Grippers bolt to a heavy robot through this flange, whose outer face must follow ISO 9409-1-125-6-M10: six M10 on a 125 mm circle, a 10 mm dowel hole on the same circle and a central recess of 80 mm. Its back sits on the output of a reducer, which has a flat face, a centring bore of 60 mm, 5 mm deep, and twelve M8 threads on a 100 mm circle. The reducer's case bears a witness mark; the flange's rim needs one that meets it at the axis's zero, a quarter turn clockwise from the dowel hole as seen from the tool. It carries 165 kg centred 250 mm further out and passes on a twist of 1,470 N m at the peak; since every millimetre of thickness adds to the load's lever, it may add 20 mm at most. The hall is dusty and oily, tools are changed often, and 400 are needed a year.

Both screw patterns have to share one disc, all reached from the front. The reducer's screws sit on the 100 mm circle between the recess and the tool's threads. Their counterbores leave a wall of 3 mm to the recess and about 7 to the nearest M10.

I make the disc 17 mm thick. That gives the M10 threads 17 mm of engagement, lets the M8 heads sink 9 and keeps 8 mm of steel under them. The peak twist asks 1,470 / (0.05 × 0.15 × 12) = 16 kN of each M8 at a friction of 0.15, well within a 12.9 screw.

Threads in aluminium would wear with frequent tool changes, so it is C45. Recess and rim are turned from 165 mm bar, 160 across when finished. A spigot 4 mm high centres the back in the reducer's bore. Blackening keeps the fits true to size, which paint would not.

The model, in CadQuery:

```python
"""Tool flange."""

import cadquery as cq

CLEAR = {8: 9}
SINK = {8: 14}
EDGE = 0.5

HAND = 230
ZERO_6 = 90
R6_BOLTS = (50, 12, 15)
R6_OUTPUT = -213
TOOL_BOLTS, TOOL_RECESS, TOOL_DOWEL = (62.5, 6, 30), 80, (62.5, 0)
THICK = HAND + R6_OUTPUT
RIM, SPIGOT, RECESS = 160 / 2, (60 - 0.03) / 2, TOOL_RECESS / 2
TOP = THICK + 4


def mark(r, angle, z):
    """A witness mark. Each axis has two that meet at its zero; they give the motor's turn, and its encoder gives the rest."""
    d, drilled = 3, 2 + 1
    return (
        cq.Workplane("XY", origin=(0, 0, z))
        .polyline([(r + 0.5, 0), (r + 0.5, d / 2), (r - drilled, d / 2), (r - drilled - 0.6 * d / 2, 0)])
        .close()
        .revolve(360, (0, 0), (1, 0))
        .rotate((0, 0, 0), (0, 0, 1), angle)
    )


# A half section of (radius, height), with each proud corner chamfered
body = (
    cq.Workplane("XZ")
    .polyline([
        (RIM - EDGE, 0),
        (RIM, EDGE),
        (RIM, THICK - EDGE),
        (RIM - EDGE, THICK),
        (SPIGOT, THICK),
        (SPIGOT, TOP - EDGE),
        (SPIGOT - EDGE, TOP),
        (0, TOP),
        (0, 6),
        (RECESS, 6),
        (RECESS, EDGE),
        (RECESS + EDGE, 0),
    ])
    .close()
    .revolve(360, (0, 0), (0, 1))
)

# Screws and tool threads, from the tool side
underside = cq.Workplane(cq.Plane(origin=(0, 0, 0), xDir=(1, 0, 0), normal=(0, 0, -1)))
r, count, start = R6_BOLTS
body = body.copyWorkplane(underside).polarArray(r, start, 360, count).cboreHole(CLEAR[8], SINK[8], 9)
r, count, start = TOOL_BOLTS
body = body.copyWorkplane(underside).polarArray(r, start, 360, count).hole(10)

# Reamed dowel hole with its drill point
dowel = (
    cq.Workplane("XZ", origin=(*TOOL_DOWEL, 0))
    .polyline([(0, -0.5), (10 / 2, -0.5), (10 / 2, 10 + 1), (0, 10 + 1 + 0.6 * 10 / 2)])
    .close()
    .revolve(360, (0, 0), (0, 1))
)

result = body.cut(dowel).cut(mark(RIM, ZERO_6, THICK - 5))
```
